An actuator's load brake sits in a steel cup, and this part closes the cup's mouth. All depths are from the cup's rim.

- Cup: M45 x 1.5 thread 5.7 mm deep, then a 43.04 mm bore to a shoulder at 7.5 mm, where it narrows to 41 mm. The brake's end float depends on where the part's inner face lies, so that must not vary with tightening.
- When the actuator pulls, a 40 mm friction disc presses on the inner face with up to 18 kN. Two pegs on the disc, 4 mm across and 1.5 mm long at 10.5 mm radius, must be kept from turning.
- A 12 mm shaft passes through and needs support.
- A gear runs 1.25 mm in front of the rim. Its 16 mm circlip comes within 0.2 mm of the rim. Tools reach the part only through two 4.2 mm holes in the gear, at 16 mm radius.
- Yearly need: 30,000.

The cup's shoulder sets the position, so the part is a threaded ring, 7.5 mm long, that screws home on it. A 43 mm pilot behind the thread centres it. The inner face then lies at the same depth whatever the tightening torque.

About 4 mm of full M45 thread carries the pull. Counting half that length as steel, 18,000 / (π x 44 x 4 / 2) = 65 MPa, so 42CrMo4 as sold, at 30 HRC, needs no further hardening. It is turned from bar.

Two 4.3 mm holes, 2 mm deep, take the disc's pegs. Two 4 mm holes at 16 mm radius take a pin spanner through the gear; they lie a quarter turn from the peg holes. The 14 mm bore holds a thin-walled bush for the shaft. A 20 mm recess, 1.2 mm deep, gives the circlip room that 0.2 mm would not.

The part in build123d (millimetres):

```python
"""Retainer. M45 x 1.5; its pilot centres it in the cup and seats on the shoulder that sets the brake's end float."""

from build123d import *

JOURNAL_D = 12
CUP_THREAD = 45
CUP_PILOT = 43
PEG_R = 10.5
PEG_D = 4
PEG_L = 1.5
PEG_HOLE, PEG_HOLE_L = PEG_D + 0.3, PEG_L + 0.5
RETAINER_L = 7.5
RETAINER_THREAD_L = 5
CLIP_ROOM_D = 20
CLIP_ROOM_L = 1.2
SCREW_BUSH_WALL = 1
SPANNER_R, SPANNER_PIN = 16, 4  # a pin spanner reaches the retainer through the output gear
LOW = (Align.CENTER, Align.CENTER, Align.MIN)


def turned(*points):
    """A solid of revolution about z through (diameter, z) points."""
    with BuildPart() as body:
        with BuildSketch(Plane.XZ):
            with BuildLine():
                Polyline([(d / 2, z) for d, z in points], close=True)
            make_face()
        revolve(axis=Axis.Z)
    return body.part


def peg_holes():
    """Two holes for a friction disc's pegs, from z = 0 upward."""
    with BuildPart() as holes:
        with PolarLocations(PEG_R, 2, start_angle=90):
            Cylinder(PEG_HOLE / 2, PEG_HOLE_L, align=LOW)
    return holes.part


bush = JOURNAL_D + 2 * SCREW_BUSH_WALL
with BuildPart() as retainer:
    add(turned((bush, CLIP_ROOM_L), (CLIP_ROOM_D, CLIP_ROOM_L), (CLIP_ROOM_D, 0), (CUP_THREAD, 0), (CUP_THREAD, RETAINER_THREAD_L - 1), (CUP_PILOT, RETAINER_THREAD_L),
               (CUP_PILOT, RETAINER_L - 0.3), (CUP_PILOT - 0.6, RETAINER_L), (bush, RETAINER_L)))
    add(Pos(0, 0, RETAINER_L - PEG_HOLE_L) * peg_holes(), mode=Mode.SUBTRACT)
    with PolarLocations(SPANNER_R, 2):
        Cylinder(SPANNER_PIN / 2, SPANNER_PIN, align=LOW, mode=Mode.SUBTRACT)

result = retainer.part
```
